- Closes the slot through which four motor leads enter a closed motor tunnel in a welding robot's arm.
- The slot goes through a cast wall 6 to 7 mm thick. It is 10 × 84 mm with 4 mm corner radii.
- The leads are 4.5 mm across. They cross the wall squarely on the slot's long centreline, 18.5 and 26 mm to each side of its middle.
- The leads get their plugs after they have been passed through.
- Spatter, fume and grinding dust come from one side; motors and belts are on the other. Some grease, and warmth from the motors.
- No load beyond the arm's shaking; it must stay in without screws.
- 1,500 a year.

The seal has to grip a cast slot and four round leads at once, so I let one squeeze do both. A flat piece of NBR is cut 0.8 mm larger than the slot all round, 11.6 × 85.6 mm. Pushed in, it is squeezed by about 14% across its width. That holds it in the wall and closes its 4.5 mm holes onto the leads.

It is 6 mm thick when free. Rubber keeps its volume, so in the slot it thickens to about 7.2 mm and bulges some 0.6 mm out of each face where the wall is 6 mm, which does no harm. The closest holes leave 3 mm of rubber between them and 3.5 mm to the long edges, enough not to tear as it is pressed in.

The shape is the same through its thickness, so a steel-rule die cuts outline and holes from strip in one stroke, and no mould is needed. The holes need no slits, because the leads are threaded before they get their plugs. NBR stands the grease.

The model, in FreeCAD:

```python
"""Lead seal, drawn at its place in the fork, the casting of the arm that has the slot.
The slot's middle lies at x = -358, y = 8, and its length along y; the seal reaches from z = -22 to -16."""

import FreeCAD as App
import Part
from FreeCAD import Vector

LEAD_SLOT = -358
FORK_FACES = (-55, 71)

WRIST_MOTOR_STACK = (52, 28, 18)  # lengths of stator, brake and encoder
WRIST_MOTOR_PLUG = 9  # diameter of the power plug
MOTORS_BELOW = -46
LEAD_SEAL_AT, LEAD_SEAL_THICK, WRIST_LEAD = MOTORS_BELOW + 24, 6, 4.5


def plug_ends():
    """The levels of the power plug and of the encoder plug, from the motor flange's face."""
    stator, brake, encoder = WRIST_MOTOR_STACK
    return [WRIST_MOTOR_PLUG / 2 + 3 - stator, -stator - brake - encoder / 2]


def panel(u0, u1, v0, v1, radius, level, thick):
    box = Part.makeBox(u1 - u0, v1 - v0, thick, Vector(u0, v0, level))
    upright = [e for e in box.Edges if e.BoundBox.ZLength > thick / 2]
    return box.makeFillet(radius, upright)


def lead_slot(level, thick, grow=0.0):
    """The motor leads' way, wide enough for their plugs"""
    return panel(LEAD_SLOT - 5 - grow, LEAD_SLOT + 5 + grow, -34 - grow, 50 + grow, 4 + grow, level, thick)


def lead_seal():
    """Squeezed into the fork's slot, it keeps spatter and dust out of the motors' tunnel and the belts; the leads go through before they get their plugs"""
    leads = [(LEAD_SLOT, face + way * z) for face, way in zip(FORK_FACES, (-1, 1)) for z in plug_ends()]
    holes = [Part.makeCylinder(WRIST_LEAD / 2, LEAD_SEAL_THICK + 2, Vector(x, y, LEAD_SEAL_AT - 1)) for x, y in leads]
    return lead_slot(LEAD_SEAL_AT, LEAD_SEAL_THICK, 0.8).cut(holes)


result = lead_seal()
Part.show(result)
```
